- Front panel of a rack-mounted battery tester; it closes the case and carries three fans. 480 a year.
- Datum: the middle of the case's width, at its underside.
- Case: 425 mm wide inside, 130 high outside; floor and lid are 1.5 thick. Its side walls have holes for M3 screws 16 behind the front face, at heights 22 and 108. It is bare galvanised steel, earthed, with 230 V inside.
- Fans: 80 mm square, 180 g, centres at x = -128, -8 and 112, height 47. Screws of 4.8 mm on a 71.5 square also hold wire guards in front.
- Circuit board behind: three M3 screws at x = -130, 0 and 130, height 98.
- Light pipe: six 4.15 mm pegs at 10 pitch, middle at x = 176, height 104, pressed in.
- Visible face; room air at 0 to 40 °C.

The panel has to close a box and take screws from the side, so it becomes a shallow tray: 1.5 mm DC01, 424.5 x 126.5, with flanges on all four edges that lie inside case and lid. It is punched, folded and powder-coated.

The coat, about 0.08 thick, decides three things, one of them at the light holes. Folded to the full 425 x 127 of its opening, the panel would come out 0.16 too large each way; at 424.5 x 126.5 it has 0.34 of play once coated. And coat in the M3 threads would jam the side screws, which alone earth this touchable panel, so the four threads are plugged while it is coated.

The side flanges are 24 deep and carry the M3 threads at 16. Drawn collars give 2.8 mm of thread, more than five turns, where the bare sheet has three. The upper and lower flanges are 16 deep.

Each fan opening is an 80 mm circle trimmed to 77 x 75. That stays within the square fan frame, so no gap shows round it. The fan screws get 5.3 holes. The six light holes are 4.0, which grips the 4.15 pegs; they are plugged too, as the coat would narrow them to 3.84.

Above the fans are 108 vents of 4 mm square at 7 pitch. A cluster tool punches four at a stroke.

The model, in FreeCAD:

```python
"""Tester front."""

from math import copysign, sqrt

import FreeCAD as App
import Part
from FreeCAD import Vector

CASE_T = 1.5
CLEAR = {3: 3.4, 4: 4.5, 5: 5.5, 6: 6.6, 8: 9}
COLLAR_H = {3: 1.3, 5: 2}
VENT = 4
VENT_PITCH = 7
CASE_W, TESTER_H = 428, 130
CASE_IN = CASE_W - 2 * CASE_T
PANEL_PLAY = 0.5  # in the opening, each way, before the panel is coated
PANEL_W = CASE_IN - PANEL_PLAY
END_LIP = 24
LID_LIP = 16
END_SCREW = 16
END_CORNER = 4.5
END_SCREW_RISE = 22
FAN = 80
FAN_HOLES = 71.5
TESTER_FANS = [(x, 47) for x in (-128, -8, 112)]
FAN_OPENING = (77, 75)
FAN_CLEAR = 5.3
FRONT_SCREWS = [(x, 98) for x in (-130, 0, 130)]
FRONT_VENTS = [(40, 2, (0, 109)), (28, 1, (-42, 119.5))]  # columns, rows, middle
LED_X, LED_Z, LED_D, LED_PITCH, LEDS = 176, 104, 4, 10, 6
X, Y, Z = Vector(1, 0, 0), Vector(0, 1, 0), Vector(0, 0, 1)


def grid(nu, nv, du, dv, at=(0, 0)):
    return [(at[0] + (i - (nu - 1) / 2) * du, at[1] + (k - (nv - 1) / 2) * dv) for i in range(nu) for k in range(nv)]


def discs(d, points):
    """Round punches through the panel, at (x, z)."""
    return [Part.makeCylinder(d / 2, CASE_T, Vector(x, 0, z), Y) for x, z in points]


def rects(wide, high, points):
    """Rectangular punches through the panel, centred at (x, z)."""
    return [Part.makeBox(wide, CASE_T, high, Vector(x - wide / 2, 0, z - high / 2)) for x, z in points]


def folded(t, reach, height, length):
    """Bend and flange at +x of a sheet that lies on y = 0; inner radius t."""
    bend = 2 * t
    x0, x1 = reach / 2 - bend, reach / 2
    k = sqrt(0.5)
    near = Part.Arc(Vector(x0, 0, 0), Vector(x0 + bend * k, bend - bend * k, 0), Vector(x1, bend, 0))
    far = Part.Arc(Vector(x1 - t, bend, 0), Vector(x0 + t * k, bend - t * k, 0), Vector(x0, t, 0))
    section = Part.Wire([
        near.toShape(),
        Part.makeLine(Vector(x1, bend, 0), Vector(x1, height, 0)),
        Part.makeLine(Vector(x1, height, 0), Vector(x1 - t, height, 0)),
        Part.makeLine(Vector(x1 - t, height, 0), Vector(x1 - t, bend, 0)),
        far.toShape(),
        Part.makeLine(Vector(x0, t, 0), Vector(x0, 0, 0)),
    ])
    return Part.Face(section).extrude(Z * length).translated(Z * (-length / 2))


def fan_openings(points):
    return [
        Part.makeCylinder(FAN / 2, CASE_T, Vector(x, 0, z), Y).common(rects(*FAN_OPENING, [(x, z)])[0])
        for x, z in points
    ]


def fan_screws(fans):
    return [p for at in fans for p in grid(2, 2, FAN_HOLES, FAN_HOLES, at)]


def tapped_collars(part, points, face, back, d):
    """Threads in collars that are drawn out of the sheet's back"""
    inward = Vector(copysign(1, back - face), 0, 0)
    t = abs(back - face)
    collars = [Part.makeCylinder((d + t) / 2, COLLAR_H[d], Vector(back, y, z), inward) for y, z in points]
    threads = [Part.makeCylinder(d / 2, t + COLLAR_H[d], Vector(face, y, z), inward) for y, z in points]
    return part.fuse(collars).cut(threads)


def flange_collars(part, points, wide):
    """M3, in both side flanges of a case's panel."""
    for side in (-1, 1):
        part = tapped_collars(part, points, side * wide / 2, side * (wide / 2 - CASE_T), 3)
    return part


def pan(wide, long, t, sides, ends):
    """Sheet with its outside on y = 0 and flanges of (height, length) along +y."""
    bend = 2 * t
    w, h = wide - 2 * bend, long - 2 * bend
    sheet = Part.makeBox(w, t, h, Vector(-w / 2, 0, -h / 2))
    flanges = []
    for turn, reach, flange in ((0, wide, sides), (180, wide, sides), (270, long, ends), (90, long, ends)):
        flanges.append(folded(t, reach, *flange).rotated(Vector(0, 0, 0), Y, turn))
    return sheet.fuse(flanges).removeSplitter()


def end_screws(y):
    return [(y, END_SCREW_RISE), (y, TESTER_H - END_SCREW_RISE)]


def case_end(high):
    """The folded panel, its face at y = 0; its flanges lie inside case and lid."""
    tall = high - 2 * CASE_T - PANEL_PLAY
    end = pan(PANEL_W, tall, CASE_T, sides=(END_LIP, tall - 2 * END_CORNER), ends=(LID_LIP, PANEL_W - 2 * END_CORNER))
    return end.translated(Z * (high / 2))


vents = [p for columns, rows, middle in FRONT_VENTS for p in grid(columns, rows, VENT_PITCH, VENT_PITCH, middle)]
front = case_end(TESTER_H)
front = flange_collars(front, end_screws(END_SCREW), PANEL_W)  # threads plugged while it is coated
front = front.cut(
    fan_openings(TESTER_FANS)
    + discs(FAN_CLEAR, fan_screws(TESTER_FANS))
    + discs(CLEAR[3], FRONT_SCREWS)
    + discs(LED_D, grid(LEDS, 1, LED_PITCH, 0, (LED_X, LED_Z)))  # plugged too
    + rects(VENT, VENT, vents)
)

result = front.removeSplitter()
Part.show(result)
```
